Left and right of the printer, a motor stands upright and turns a lifting screw. Design the piece that holds it on the base rail, together with the foot of the guide rod; one design for both sides.

Datum: the screw's axis, outboard positive. The rail's top is 35 above the bench. Its outer face is at -22.5, and its slot for M4 slot screws with 9 mm washers runs along -32.5. The motor is a NEMA 17: 42.3 square, 40 long below its face, pilot 22, four M3 on 31. It must clear the bench by 5. The rod stands at +23; its foot takes two M3 from below at +28.5, 7.5 to each side.

The screw brings 12 N down, the motor weighs 0.28 kg and the rod 0.13 kg. At assembly the piece must shift 0.75 each way, inboard and outboard, to suit the bridge's width. 4,000 a year.

A 40 mm motor does not fit under a rail top only 35 above the bench, so its face has to rise. A Z-shaped step in 1.9 mm DC01 lifts it 12 mm and leaves 7 under the motor. Laser and brake make it with two bends, and powder coat protects it.

The upright part of the step stands just inside the rail's outer face, 2.15 from the motor's side. The bending is greatest where the lower bend meets the rail, 27 from the screw's axis: about 460 N mm. On a section 44 wide that is 460 / (44 × 1.9² / 6) = 17 MPa, far below yield.

Motor and rod foot share the upper plate, so the distance between screw and rod comes from one laser cut. The two rail holes are 5.5 for M4, which gives the 0.75 of float, and the washers still cover them. The piece is symmetrical front to back, so it turns round to serve the other side.

The model, in CadQuery:

```python
"""Z mount. A step from the rail's top up to the motor's face, z = 0; the Z rod stands on it, in its foot."""

import cadquery as cq

PROFILE = 20  # T-slot profile, series 20, slot 6
HALF = PROFILE / 2
FRAME_W = 315
FOOT_H = 15
DECK = FOOT_H + PROFILE  # top of the base
SIDE_X = FRAME_W / 2  # outer face of rails and uprights
POST_X = SIDE_X - HALF
SHEET = 1.9
BEND_R = 1.9
M3_CLEAR = 3.4
MOTOR_PITCH = 31
MOTOR_PILOT = 22
Z_ROD_X = 203
Z_SCREW_X = 180
Z_MOTOR_Z, Z_MOUNT_W, Z_MOUNT_STEP, Z_MOUNT_OUT = DECK + 12, 44, -23.3, 33
Z_MOUNT_SCREW, Z_MOUNT_HOLE = 9, 5.5  # the holes let each mount follow the bridge's width by 0.75
ROD_FOOT_SCREWS = [(5.5, -7.5), (5.5, 7.5)]
END_NUT = Z_SCREW_X - Z_ROD_X


def edge_at(x, z):
    return cq.selectors.NearestToPointSelector((x, 0, z))


w, low, inner = Z_MOUNT_W / 2, DECK - Z_MOTOR_Z, Z_MOUNT_STEP - SHEET
screw_x = POST_X - Z_SCREW_X
end = screw_x - 8

# the stepped sheet, with its bends and rounded corners
mount = (
    cq.Workplane("XZ")
    .polyline([
        (end, low),
        (Z_MOUNT_STEP, low),
        (Z_MOUNT_STEP, 0),
        (Z_MOUNT_OUT, 0),
        (Z_MOUNT_OUT, SHEET),
        (inner, SHEET),
        (inner, low + SHEET),
        (end, low + SHEET),
    ])
    .close()
    .extrude(w, both=True)
    .edges(edge_at(Z_MOUNT_STEP, low) + edge_at(inner, SHEET))
    .fillet(SHEET + BEND_R)
    .edges(edge_at(Z_MOUNT_STEP, 0) + edge_at(inner, low + SHEET))
    .fillet(BEND_R)
    .edges("|Z and >X")
    .fillet(8)
    .edges("|Z and <X")
    .fillet(3)
)

# motor, rod foot and rail screws
mount = (
    mount.copyWorkplane(cq.Workplane("XY", origin=(0, 0, SHEET)))
    .pushPoints([(0, 0)])
    .hole(MOTOR_PILOT + 0.3)
    .rarray(MOTOR_PITCH, MOTOR_PITCH, 2, 2)
    .hole(M3_CLEAR)
    .pushPoints([(u - END_NUT, v) for u, v in ROD_FOOT_SCREWS])
    .hole(M3_CLEAR)
    .pushPoints([(screw_x, -Z_MOUNT_SCREW), (screw_x, Z_MOUNT_SCREW)])
    .hole(Z_MOUNT_HOLE)
)

result = mount
```
